When the lever of our bath mixer is lifted, a brass clamping nut shows underneath. Design a cover for it that a service fitter can remove.

The datum is the lever's pivot, which lies on the body's top face, on the nut's axis.
- Nut: male M32 x 1 thread from 1.7 to 5.5 mm above the body, then a 27 mm hexagon, turned to 30 mm over its corners, up to 8.5 mm.
- Lever: a square skirt whose inner walls come no nearer than 19.5 mm to the pivot. The rest of the lever inside it stays more than 10 mm above the body. It lifts 25 degrees and swings 47 degrees either way.
- Stem: a 10 mm square bar that carries the lever. It rises from the pivot through the nut to 29 mm above the body, upright when the lever is down, and stays in place when the lever is taken off.

There is no load but the fitter's hand. Splashes and bathroom cleaners reach it. It should look like brushed steel, and we need 30,000 a year.

The skirt tilts and turns about one point, so the outside is part of a sphere centred there, with 18.6 mm radius. It keeps 0.9 mm from the skirt's walls at every lever position; a straight ring of the same width and height would strike them as the lever tilts.

The ring is 8 mm high, stays under the rest of the lever and hides the nut's thread. The top 0.5 mm of the hexagon remains above it.

It is turned from stainless tube in one set-up, with an M32 x 1 thread right through, and brushed. The wall is 2.6 mm at the bottom and runs out to 0.8 mm at the top.

A smooth sphere gives a tool no hold. Two slots, 3 mm wide and 1.5 mm deep, are milled across the top rim for a flat key, notched to clear the nut and the stem. The stem stands 22.5 mm above the slots' floor and measures 14.1 mm over its corners, so the key's notch is 31 mm wide for the first 2.5 mm, then 15 mm wide to a depth of 24 mm. The key goes on with the lever off and the stem upright. From the front the slots are out of sight while the lever is down. When it is lifted, the skirt's front edge rises to 10.5 mm, above the rim and the nut, and a slot that has stopped there shows. So does brass: the top 0.5 mm of the hexagon over the rim, and more of it through that slot. The cover alone therefore does not fully hide the nut; the nut must also be plated in satin nickel, so that what stays in view matches the steel.

The model, in FreeCAD:

```python
"""Trim cover."""

import FreeCAD as App
import Part
from FreeCAD import Vector

TRIM_R, TRIM_H, TRIM_THREAD = 18.6, 8, 32
TRIM_SLOT, TRIM_SLOT_H = 3, 1.5  # two slots in the top rim, under the lever's hub, take a flat key

cover = Part.makeSphere(TRIM_R)  # centred on the lever's pivot
cover = cover.common(Part.makeCylinder(3 * TRIM_R / 2, TRIM_H))
cover = cover.cut(Part.makeCylinder(TRIM_THREAD / 2, TRIM_H))

slots = Part.makeBox(
    2 * TRIM_R, TRIM_SLOT, TRIM_SLOT_H, Vector(-TRIM_R, -TRIM_SLOT / 2, TRIM_H - TRIM_SLOT_H)
)

result = cover.cut(slots)
Part.show(result)
```
